An inspection robot carries its electronics, about 4 kg, on a shelf inside its tub: 16 cased units with M4 feet, placed by the wiring plan, and a control board on four M3 screws. Taking the centre of four M6 rubber mounts as datum, these stand at ±140 mm along and ±326 across. The battery's straps lift out upward past the shelf, and their feet reach to −177 along; the tub's opening ends at +180 along and ±343 across. Chain guards lie 29 mm below the shelf's underside.

From above, hands must reach two chain idlers at −45 along and 284 to 308 across, and a guard screw at +40, ±326. Two brake levers, 8 mm thick with 14 mm knobs that must pass the shelf as it is lowered, stand up at ±127 across and swing from +60 to +33 along. Motor cables come up from below. It shakes on rough ground. 100 a year.

The load is light but the span between mounts is 652 mm, and a flat sheet would drum on rough ground. I fold an 18 mm lip down along both long edges of a 350 × 676 mm sheet. The lips run along that span and stay above the guards.

3 mm 5052 is thick enough for clinch nuts and standoffs. They matter because nobody can hold a nut underneath once the shelf is in; every unit can be changed from above. Laser-cutting makes all the openings in one pass, which suits 100 a year.

Two hatches, 64 × 115 mm, open over the idlers and run further inboard to leave room for a spanner. A 50 × 18 mm slot passes each lever through its whole swing. 14 mm holes let a driver through to the guard screws. Four 40 mm holes take cable grommets, and pairs of 5 mm holes take cable ties. Two of those pairs stand at −8 along. A third, at −250 across, stands at +6: in line with the others, its holes would be centred on a hatch's edge and break open into it, so a tie would slip off. At +6 they leave 11.5 mm of metal beside the hatch, and as much room before the servo driver. The sheet stays bare, as it is inside.

The part in build123d (millimetres):

```python
"""Deck."""

from itertools import pairwise
from build123d import *

WALL, BEND_R = 3, 4
BODY_W = 736
INNER_Y = BODY_W / 2 - WALL
LUG_HOLE = 39
GUARD_LUG_X = 170
HATCH_X = 90
HATCH_L = 64
DECK_HATCH = (205, 320)
GEARBOX_Y = 262
GEARBOX_DEPTH = 135
MOTOR_X = 65
MOTOR_Y = GEARBOX_Y - GEARBOX_DEPTH
LEVER_AT = 125
LEVER_SLOT = (50, 18)
DECK_X = 130
DECK_SIZE = (350, 676)
DECK_LIP = 18
MOUNT_PITCH = 280
GROMMETS, GROMMET_HOLE, DRIVER_HOLE = [(x, y) for x in (-10, 104) for y in (-122, 122)], 40, 14
TIE_HOLES, TIE_HOLE = [(x, y + 5 * way) for x, y in ((-150, 22), (6, -250), (-8, 0), (-8, 180), (148, -110), (148, 110)) for way in (-1, 1)], 5
EAR = 12
UNITS = {
    "Servo driver": ((100, 140, 42), [(70, -232), (70, 232)], {"plus": (-38, 55), "minus": (-38, 35), "bus": (-38, 14), "torque off": (-38, -6), "power": (-38, -28), "encoder": (-38, -54)}),
    "Computer": ((110, 150, 48), [(72, 0)], {"supply": (-44, -55), "serial": (-44, -25), "network": (-44, 10)}),
    "Fuse holder": ((30, 84, 34), [(-146, 255)], {"in": (0, 28), "out": (0, -28)}),
    "Small fuse": ((20, 28, 22), [(-102, 306), (148, 0)], {"in": (0, -8), "out": (0, 8)}),
    "Contactor": ((54, 56, 58), [(-102, 236)], {"in": (10, 13), "out": (10, -13), "coil": (-12, -10), "mirror": (-12, 10)}),
    "Bus bar": ((96, 22, 20), [(-94, 168), (-94, 130)], {k: (-40 + 20 * k, 0) for k in range(5)}),
    "Precharge resistor": ((16, 50, 16), [(4, 262)], {"in": (0, -16), "out": (0, 16)}),
    "Safety relay": ((34, 98, 44), [(-92, -260)], {name: (0, -42 + 14 * k) for k, name in enumerate(("stop", "start", "in", "out", "mirror", "torque off", "board"))}),
    "Shunt regulator": ((40, 90, 36), [(146, 232)], {"plus": (0, 30), "minus": (0, 10), "resistor": (0, -30)}),
    "Converter": ((100, 74, 32), [(-90, 66)], {"plus": (-30, 26), "minus": (0, 26), "out": (0, -26)}),
    "Network switch": ((96, 64, 26), [(-90, -156)], {"supply": (-36, 20), **{k: (-10 + 22 * k, 20) for k in range(3)}}),
    "Video radio": ((50, 80, 22), [(-138, -255)], {"aerial": (0, -30), "supply": (-12, 26), "network": (12, 26)}),
    "Control receiver": ((36, 60, 16), [(148, -232)], {"aerial": (0, -20), "link": (0, 18)}),
    "Braking resistor": ((60, 310, 30), [], {"lead": (0, 140)}),  # not on the shelf, so it makes no holes here
}
BOARD_EDGE = 4
CONTROL_AT, CONTROL_SIZE = (-96, -47), (130, 120)
CLEAR = {3: 3.4, 4: 4.5, 5: 5.5, 6: 6.6, 8: 9, 10: 11, 12: 13.5}
CLINCH = {4: (5.4, 7.9, 2), 6: (8.7, 11, 4)}  # hole, body, height
STANDOFF_D = 4.2
CUT, UPWARD = Mode.SUBTRACT, (Align.CENTER, Align.CENTER, Align.MIN)


def rod(d, z0, z1, mode=Mode.ADD):
    with Locations((0, 0, z0)):
        Cylinder(d / 2, z1 - z0, align=UPWARD, mode=mode)


def holes(places, d, z0, z1):
    with Locations(*places):
        rod(d, z0, z1, CUT)


def grid(length, width, x=0, y=0):
    return [(x + i * length / 2, y + j * width / 2) for i in (-1, 1) for j in (-1, 1)]


def outline(length, width, radius, z=0):
    with BuildSketch(Plane.XY.offset(z)) as sketch:
        RectangleRounded(length, width, radius)
    return sketch.sketch


def folded(plane, corners, thick=WALL, radius=BEND_R):
    """Section of a folded sheet. The corners lie on one face, and the metal is to their left."""
    face = [Vector(c) for c in corners]
    left = [Vector(a.Y - b.Y, b.X - a.X).normalized() for a, b in pairwise(face)]
    back = [p + (a + b) * (thick / (1 + a.dot(b))) for p, a, b in zip(face, left[:1] + left, left + left[-1:])]
    with BuildSketch(plane) as sketch:
        Polygon(*face, *back[::-1], align=None)
        for p, q, (a, b) in zip(face[1:], back[1:], pairwise(left)):
            outer, inner = (p, q) if a.cross(b).Z > 0 else (q, p)
            fillet(sketch.vertices().sort_by_distance(outer)[0], radius + thick)
            fillet(sketch.vertices().sort_by_distance(inner)[0], radius)
    return sketch.sketch


def channel(width, height, thick=WALL, radius=BEND_R):
    """Section of a channel with its back at z = 0 and its legs down."""
    return folded(Plane.XZ, [(width / 2, -height), (width / 2, 0), (-width / 2, 0), (-width / 2, -height)], thick, radius)


def board_holes(size, x=0, y=0):
    return grid(size[0] - 2 * BOARD_EDGE, size[1] - 2 * BOARD_EDGE, x, y)


def unit_holes(name):
    """A unit has feet at its long ends: four if it is wide, else two."""
    length, width, _ = UNITS[name][0]
    if min(length, width) >= 100:
        return grid(length - 30, width + EAR)
    return [(0, way * (width + EAR) / 2) if width > length else (way * (length + EAR) / 2, 0) for way in (-1, 1)]


def hatch(x, near, far, z0, z1):
    extrude(Pos(x, (near + far) / 2) * outline(HATCH_L, abs(far - near), 10, z0), z1 - z0, mode=CUT)


DECK_SCREWS = [(x + u, y + v) for name, (_, places, _) in UNITS.items() for x, y in places for u, v in unit_holes(name)]
DECK_MOUNTS = grid(MOUNT_PITCH, 2 * (INNER_Y - LUG_HOLE))

with BuildPart() as deck:
    extrude(channel(DECK_SIZE[0], DECK_LIP), DECK_SIZE[1] / 2, both=True)
    holes(DECK_MOUNTS, CLEAR[6], -WALL, 0)
    holes(DECK_SCREWS, CLINCH[4][0], -WALL, 0)
    holes(board_holes(CONTROL_SIZE, *CONTROL_AT), STANDOFF_D, -WALL, 0)
    holes(GROMMETS, GROMMET_HOLE, -WALL, 0)
    holes(TIE_HOLES, TIE_HOLE, -WALL, 0)  # a cable tie through each pair
    holes([(GUARD_LUG_X - DECK_X, side * (INNER_Y - LUG_HOLE)) for side in (-1, 1)], DRIVER_HOLE, -WALL, 0)  # over the guards' rear screws
    for side in (-1, 1):
        hatch(HATCH_X - DECK_X, side * DECK_HATCH[0], side * DECK_HATCH[1], -WALL, 0)
        extrude(Pos(MOTOR_X + LEVER_AT - 14 - DECK_X, side * MOTOR_Y) * outline(*LEVER_SLOT, 6), -WALL, mode=CUT)

result = deck.part
```
